Rollers enter a small crossed roller bearing through a window in its outer ring. This piece closes the window and completes the track.

Requirements, measured from the ring's rear face and axis:
- Pocket: 2.4 mm wide, with a flat seat 6.4 mm from the axis, open to the rear face. Inward of the seat, a closed window runs from 1.9 to 3.7 mm, with 0.6 mm corners.
- Ring: 15 mm outside, 11.8 mm bore. A link bored 15 mm slides over it, so nothing may stand proud.
- Track: 90° groove for 1.0 mm rollers on an 11.7 mm circle, 2.8 mm up. Rollers must cross the joint without a step.
- Screw: M1, 1.5 mm long, head 1.8 by 0.3 mm, 1.0 mm up; its thread starts at the seat.
- Each roller pushes outward with up to about 4 N, besides preload.
- 1,000 a year, each paired with one ring.

A step at the joint would knock every roller that passes, so position comes before everything else. The plug is milled from 100Cr6, hardened right through, and its flats are ground to its own window with 0.001 mm a side. Its corners have a 0.75 mm radius against the pocket's 0.6, so only the flats bear. The track is ground last, with the plug screwed into its ring.

The foot rests on the pocket's seat. A counterbore 2.1 mm wide and 0.6 mm deep leaves 0.5 mm of foot under the screw head. The head then lies at least 0.25 mm below the outside, and 1.0 mm of thread reaches into the ring. With its centre 1.0 mm up, the counterbore just breaks through the rear face, and it leaves 0.15 mm of wall on each side. I accept those thin walls, since the clamping force goes through the foot. Small chamfers at both ends of the boss lead it into the window.

CAD program (FreeCAD, mm):

```python
"""Loading plug. Closes the outer track once the rollers are in; its counterbore breaks through the rear face."""

from math import sqrt
import FreeCAD as App
import Part
from FreeCAD import Vector

OUTER_D = 15.0
THICKNESS = 7.0
EDGE = 0.1
COLLAR_W = 1.8
SEAM = 0.1
COLLAR_Z = THICKNESS - COLLAR_W
REAR_W = COLLAR_Z - SEAM
SEAM_EDGE = 0.05
LEAD_IN = 0.3
SEAT_EDGE = 0.12  # chamfer at the top of the ring's 9.8 mm seat, inward of the plug
REAR_SEAT_D = 9.8
WEB_W = 1.9  # top of the ring's inner step, where the window starts
LIP_W = 0.3  # lip at the ring's rear face, inward of the plug
RELIEF_D = 9.1  # bore of the lip
MOUNT_Z = 1.0
ROLLER_D = 1.0
TRACK_D = 11.7
TRACK_Z = 2.8
PRELOAD = 0.001  # across each roller; set by the rollers' size grade
TRACK_ROOT = 0.1
TRACK_HALF = (ROLLER_D - PRELOAD) / sqrt(2)
LAND_GAP = 0.1
REAR_BORE = TRACK_D + LAND_GAP
PLUG_W = 2.4
PLUG_L = 3.7
PLUG_CORNER = 0.75  # clears the pocket's, so that only the flats bear
PLUG_PLAY = 0.001  # a side: sides, nose and heel are ground to a push fit in the window
PLUG_SEAT = 6.4  # from the axis
COUNTERBORE_D = 2.1
COUNTERBORE_DEPTH = 0.6
SCREW_CLEAR = 1.1


def vee(land_r, side, z):
    """Three corners of a roller track in a land, rising along the axis; side 1 is the outer track."""
    mouth = TRACK_HALF - abs(land_r - TRACK_D / 2)
    return [(land_r, z - mouth), (TRACK_D / 2 + side * TRACK_HALF, z), (land_r, z + mouth)]


def turned(wire):
    """A full turn of a profile about the axis, with the seam opposite the plug."""
    solid = Part.Face(wire).revolve(Vector(0, 0, 0), Vector(0, 0, 1), 360)
    return solid.rotated(Vector(0, 0, 0), Vector(0, 0, 1), 180)


def rear_blank():
    """The turned shape that the rear ring and its plug share."""
    r, bore, seat, lip = OUTER_D / 2, REAR_BORE / 2, REAR_SEAT_D / 2, RELIEF_D / 2
    track = vee(bore, 1, TRACK_Z)
    # The track's flanks stand at 45 degrees, with a root radius between them
    root_r, root_z = track[1]
    leg = TRACK_ROOT / sqrt(2)
    points = [(root_r - leg, root_z - leg), track[0], (bore, WEB_W),
              (seat + SEAT_EDGE, WEB_W), (seat, WEB_W - SEAT_EDGE), (seat, LIP_W), (lip, LIP_W), (lip, SEAM_EDGE),
              (lip + SEAM_EDGE, 0), (r - EDGE, 0), (r, EDGE), (r, REAR_W - SEAM_EDGE), (r - SEAM_EDGE, REAR_W),
              (bore + LEAD_IN, REAR_W), (bore, REAR_W - LEAD_IN), track[2], (root_r - leg, root_z + leg)]
    points = [Vector(x, 0, z) for x, z in points]
    root = Part.Arc(points[-1], Vector(root_r - TRACK_ROOT * (sqrt(2) - 1), 0, root_z), points[0]).toShape()
    return turned(Part.Wire(Part.makePolygon(points).Edges + [root]))


def rounded_block(x, length, width, z, height, corner):
    """A block along x, centred across y, with its four long edges rounded."""
    block = Part.makeBox(length, width, height, Vector(x, -width / 2, z))
    return block.makeFillet(corner, [e for e in block.Edges if e.BoundBox.XLength > length / 2])


def plug_room(play, corner):
    """The plug's pocket: a seat that is open to the rear face, and a closed window through the track, which locates it."""
    width, window = PLUG_W - 2 * play, PLUG_L - WEB_W - 2 * play
    inner = (REAR_SEAT_D + REAR_BORE) / 4
    seat = rounded_block(PLUG_SEAT, OUTER_D / 2, width, -PLUG_L, 2 * PLUG_L, corner)
    nose = rounded_block(inner, PLUG_SEAT - inner, width, PLUG_L - window, window, corner)
    return seat.fuse(nose).removeSplitter()


plug = rear_blank().common(plug_room(PLUG_PLAY, PLUG_CORNER))

# Lead-ins at heel and nose
for z in (WEB_W, PLUG_L):
    x = REAR_BORE / 2
    diamond = Part.makePolygon([Vector(x + EDGE, 0, z), Vector(x, 0, z + EDGE), Vector(x - EDGE, 0, z),
                                Vector(x, 0, z - EDGE), Vector(x + EDGE, 0, z)])
    plug = plug.cut(turned(diamond))

outward = Vector(1, 0, 0)
hole = Part.makeCylinder(SCREW_CLEAR / 2, OUTER_D / 2, Vector(REAR_BORE / 2, 0, MOUNT_Z), outward)
counterbore = Part.makeCylinder(COUNTERBORE_D / 2, OUTER_D / 2,
                                Vector(OUTER_D / 2 - COUNTERBORE_DEPTH, 0, MOUNT_Z), outward)
plug = plug.cut(hole.fuse(counterbore))

result = plug.removeSplitter()
Part.show(result)
```
